- The moving plate of a spring-applied magnetic brake: springs push it on a turning friction ring, a magnet pulls it back 0.2 mm.
- Datum: the shaft's axis. The shaft is 8 mm across.
- Magnet: 56 mm across, coil groove from 29 to 43 mm. The pole inside the groove is set back 0.35 mm from the outer one.
- Three 3 mm guide pins at radius 10 mm, at 90, 210 and 330°, stop the plate from turning.
- Three springs, 5 mm across, at radius 10 mm, at 30, 150 and 270°; 38 N together.
- Three screw heads, 5.5 mm across, stand on the magnet's face at radius 24.8 mm, at 90, 210 and 330°.
- Friction ring: 42 mm outside, 30 mm inside; 0.21 N m.
- Once the current is cut the plate must leave the magnet quickly.
- Dry, indoors. One per brake, 5,000 a year.

The plate has to conduct a magnetic field, be flat on both sides and cost little. I blank it from 2 mm DC01, a soft steel, and grind both faces to 1.8 mm. One face meets the magnet, the other the friction ring.

Thickness is a compromise. A thicker plate would carry more field, but would also cling longer. At 1.8 mm it saturates once it is pulled in, so the field that must die away stays small. The plate then touches only the outer pole: the 0.35 mm gap left at the inner one keeps remanence from holding it.

It is 56 mm across, to cover the magnet's outer pole. Three notches, 7 mm wide, clear the screw heads and end at radius 21.3 mm, so the friction ring still has a full face to rub on. The pin holes are 3.3 mm, loose enough to slide without jamming. The pins share 0.21 / 0.01 = 21 N, about 7 N each. The springs bear on plain plate between them.

The part in build123d (millimetres):

```python
"""Brake armature."""

from functools import cache
from math import cos, radians, sin
from build123d import *

YOKE_D = 56
YOKE_BORE = 10
YOKE_SCREW_R = 24.8
YOKE_SCREW_ANGLES = (90, 210, 330)
POLE_R = 10
PIN_ANGLES = (90, 210, 330)
ARMATURE_T, ARMATURE_NOTCH_D, ARMATURE_PIN_HOLE = 1.8, 7, 3.3  # thin enough to saturate once it is pulled in, so that it lets go soon


def polar(r, angle):
    return r * cos(radians(angle)), r * sin(radians(angle))


@cache
def make_armature():
    with BuildPart() as plate:
        with BuildSketch():
            Circle(YOKE_D / 2)
            Circle(YOKE_BORE / 2, mode=Mode.SUBTRACT)
            with Locations(*[polar(POLE_R, a) for a in PIN_ANGLES]):
                Circle(ARMATURE_PIN_HOLE / 2, mode=Mode.SUBTRACT)
            for a in YOKE_SCREW_ANGLES:  # room for the heads of the yoke's screws
                SlotCenterPoint(polar(YOKE_D / 2, a), polar(YOKE_SCREW_R, a), ARMATURE_NOTCH_D, mode=Mode.SUBTRACT)
        extrude(amount=ARMATURE_T)
    return plate.part


result = make_armature()
```
